- Carries a pump's lever shaft where it leaves an oil-filled block, keeps the oil in and ends the lever's swing.
- Datum: the block's face and the shaft's axis.
- Block: bore 28, 23.5 deep; four M4 threads on a 36 circle, at 45 degrees to the vertical; a 6 mm dowel, 19 in front of the axis, 4 proud.
- Shaft 17.96 across. Inside, its 27.5 disc lies from 16 to 23 deep. At each end of the swing a flat on the disc faces straight down, 7 below the axis.
- Outside, a lever hub's face stands 18 out, with a 1 mm washer before it.
- Bought bush: 18 x 20 x 25.
- Up to 2,200 N across the shaft, and 55 N m at the stops from a 200 N pull.
- Oil without pressure. 300 a year.

One turned piece can centre the shaft, seal it and stop it. The 27.96 pilot fits the block's bore and carries an O-ring. A flange, 44 across and 4 thick, takes four M4 screws. The nose ends 16.8 out, which leaves 0.2 of end play before the washer.

The bush goes in from the inside, so it runs in oil. Outside it a 7 mm land holds the shaft's O-ring.

For the stop, the pilot's tube runs on 6.5 mm to the disc's depth and is milled away there except for a lug below the axis. Its face is 7 from the axis, so the disc's flats land on it at both ends. At 55 N m it bears at roughly 200 MPa, near the yield of soft 303; hard abuse may mark it.

The dowel takes that torque: 55 / 0.019 = 2.9 kN. Its slot is radial, 6.05 wide, so the pilot alone does the centring.

The model, in build123d:

```python
"""Shaft housing. z = 0 is the block's face, and z points out of the block, x down and y to the rear. The bush lies on the oil side of the shaft's seal. The lug on the housing's inner end stops the lever both ways, so that the pump's own moving parts never do."""

from build123d import *

RUN = 0.04  # running or locating clearance, taken off the shaft
LOOSE = 0.5  # between faces that must not touch
BREAK = 0.3
EDGE = 0.5
BASE_RIGHT = 115
PUMP_X = 85  # plane of the pump's axis; the block's face is at BASE_RIGHT
HUB_X = 133
NOSE_D = 26
PIN_L = 12
DISC_T = 7
END_PLAY = 0.2
STOP_FLAT = 7
STOP_L = 6.5
DOWEL_Y, DOWEL_SLOT = -19, 6.05  # from the shaft's axis; the flange's slot is radial, so the pilot alone centres the housing
PILOT_D = 28
FLANGE_D = 44
FLANGE_T = 4
FLANGE_PCD = 36
FLANGE_SCREW = 4
FLANGE_SCREWS = 4
FLANGE_HOLES = [(p.position.X, p.position.Y) for p in PolarLocations(FLANGE_PCD / 2, FLANGE_SCREWS, 45)]
BUSH_D = 20
LAND_D, LAND_L, THRUST_WASHER = 18.2, 7, (18.2, 26, 1)  # the housing's outer end carries the shaft's seal
SHAFT_RING, SHAFT_GROOVE_D, HOUSING_RING, HOUSING_RING_Z = (17.5, 2), 21.3, (25, 1.8), -6
HEAD_AF = 10
DISC_X = PUMP_X - HEAD_AF / 2 + PIN_L + DISC_T
HOUSING_IN, HOUSING_OUT = BASE_RIGHT - DISC_X - END_PLAY, HUB_X - BASE_RIGHT - END_PLAY - THRUST_WASHER[2]
LAND_Z, SHAFT_RING_Z = HOUSING_OUT - LAND_L, HOUSING_OUT - LAND_L / 2
CLEARANCE = {4: 4.5, 10: 11, 14: 15, 16: 17}
GROOVE_W = {1.5: 2, 1.8: 2.4, 2: 2.6, 2.5: 3.3}  # by the O-ring's cord
UP = (0, 0, 1)
ON_PLANE = (Align.CENTER, Align.CENTER, Align.MIN)


def outline(points, at=(0, 0, 0), way=UP):
    corners = [Vector(p[0] / 2, p[1]) for p in points]
    path = []
    for k, (point, corner) in enumerate(zip(points, corners)):
        beside = corners[k - 1], corners[(k + 1) % len(corners)]
        path += [corner + (other - corner).normalized() * point[2] for other in beside] if len(point) > 2 else [corner]
    frame = Plane(origin=at, z_dir=way)
    with BuildSketch(Plane(origin=at, x_dir=frame.x_dir, z_dir=-frame.y_dir)) as half:
        Polygon(*path, align=None)
    return half.sketch


def ring_groove(d, ring, middle, backup=0):
    """backup: the thickness of a backup ring above the O-ring."""
    low, high = middle - GROOVE_W[ring[1]] / 2, middle + GROOVE_W[ring[1]] / 2 + backup
    return [(d, low), (ring[0], low), (ring[0], high), (d, high)]


def step(d, start, end):
    return [(d, start), (d, end)]


pilot, half, lug = PILOT_D - RUN, GROOVE_W[SHAFT_RING[1]] / 2, -HOUSING_IN - STOP_L
with BuildPart() as housing:
    revolve(outline([(BUSH_D, BREAK - HOUSING_IN), *step(BUSH_D + 2 * BREAK, -HOUSING_IN, lug), (pilot, lug, EDGE), *ring_groove(pilot, HOUSING_RING, HOUSING_RING_Z),
                     (pilot, 0), (FLANGE_D, 0, BREAK), (FLANGE_D, FLANGE_T, EDGE),
                     (NOSE_D, FLANGE_T), (NOSE_D, HOUSING_OUT, BREAK), (LAND_D, HOUSING_OUT, BREAK), (LAND_D, SHAFT_RING_Z + half),
                     *step(SHAFT_GROOVE_D, SHAFT_RING_Z + half, SHAFT_RING_Z - half), *step(LAND_D, SHAFT_RING_Z - half, LAND_Z), (BUSH_D, LAND_Z)]), Axis.Z)
    with Locations((STOP_FLAT - PILOT_D / 2, 0, lug)):
        Box(PILOT_D, PILOT_D, STOP_L, align=ON_PLANE, mode=Mode.SUBTRACT)
    with Locations(*[(u, v, FLANGE_T) for u, v in FLANGE_HOLES]):
        Hole(CLEARANCE[FLANGE_SCREW] / 2, FLANGE_T)
    with BuildSketch():  # slot for the dowel, open to the rim
        SlotCenterPoint((0, -FLANGE_D / 2), (0, DOWEL_Y + LOOSE), DOWEL_SLOT)
    extrude(amount=FLANGE_T, mode=Mode.SUBTRACT)

result = housing.part
```
